A plastic belt wheel needs a fixed pin to turn on. It stands square on a flat aluminium face, which is the datum.

- The wheel has a 6.0 mm bore. It occupies heights 0.1 to 18.6 mm and must turn freely without wandering along the pin.
- Its upper end face is 18 mm across.
- The belt turns back round the wheel at height 14. Its two strands pull sideways with up to 40 N each, 80 N together.
- Two mounting places exist, a 2 mm sheet and the 4 mm shelf of an extrusion, each with a 3.4 mm hole. The far side can be reached with a screwdriver.
- The wheel runs dry, so the surface must be smooth and must not rust.
- One design for both places; 1,600 a year.

One headed pin in 303 stainless does three jobs: journal, upper stop and post. It is turned from bar in one piece, so there is no clip to lose.

The journal is 5.94 mm across, which gives the 6.0 mm bore 0.06 mm of play. It is 18.7 mm long, so the wheel has 0.1 mm free at each end. The head is 10 mm across and 2 mm thick; that overlaps the bore by 2 mm all round. A small chamfer at the foot helps the wheel on.

The foot has a blind M3 thread, 7.5 mm deep. An 8 mm screw through the 2 mm sheet and a 10 mm one through the 4 mm shelf both engage 6 mm, so the same pin fits both places and the screw never bottoms.

The belt bends the pin most at the foot, where the thread and the chamfer weaken it: 80 × 14 / 13.5 = 83 MPa, less than half of the 190 MPa at which the steel may yield.

The screw must also keep the foot, 5.34 mm across round a 3.4 mm hole, from lifting: 80 × 14 × 8 × 5.34 / (5.34² + 3.4²) = 1,190 N. An M3 screw of class 8.8 gives about 1,700 N at 1 N m; pliers hold the pin's head meanwhile.

CAD program (FreeCAD, mm):

```python
"""Idler axle."""

import FreeCAD as App
import Part
from FreeCAD import Vector

IDLER_L = 18.5
AXLE_D = 6

PITCHES = {2.5: 0.45, 3: 0.5, 4: 0.7, 5: 0.8, 6: 1, 8: 1.25, 10: 1.5}
AXLE_THREAD = 7.5


def blind_thread(d, deep):
    """Tapped hole that ends in the tap drill's point."""
    core, drilled = d - PITCHES[d], deep + 3 * PITCHES[d]
    return lathe_body([(0, 0), (d / 2, 0), (d / 2, deep), (core / 2, deep), (core / 2, drilled), (0, drilled + 0.3 * core)])


def lathe_body(points):
    """The solid whose half section about z runs through the (radius, z) points."""
    outline = Part.makePolygon([Vector(r, 0, z) for r, z in points + points[:1]])
    return Part.Face(outline).revolve(Vector(0, 0, 0), Vector(0, 0, 1), 360)


def axle_profile(long):
    return [(0, 0), (AXLE_D / 2 - 0.33, 0), (AXLE_D / 2 - 0.03, 0.3), (AXLE_D / 2 - 0.03, long + 0.2), (5, long + 0.2), (5, long + 2.2), (0, long + 2.2)]


pin = lathe_body(axle_profile(IDLER_L))
pin = pin.cut(blind_thread(3, AXLE_THREAD))

result = pin
Part.show(result)
```
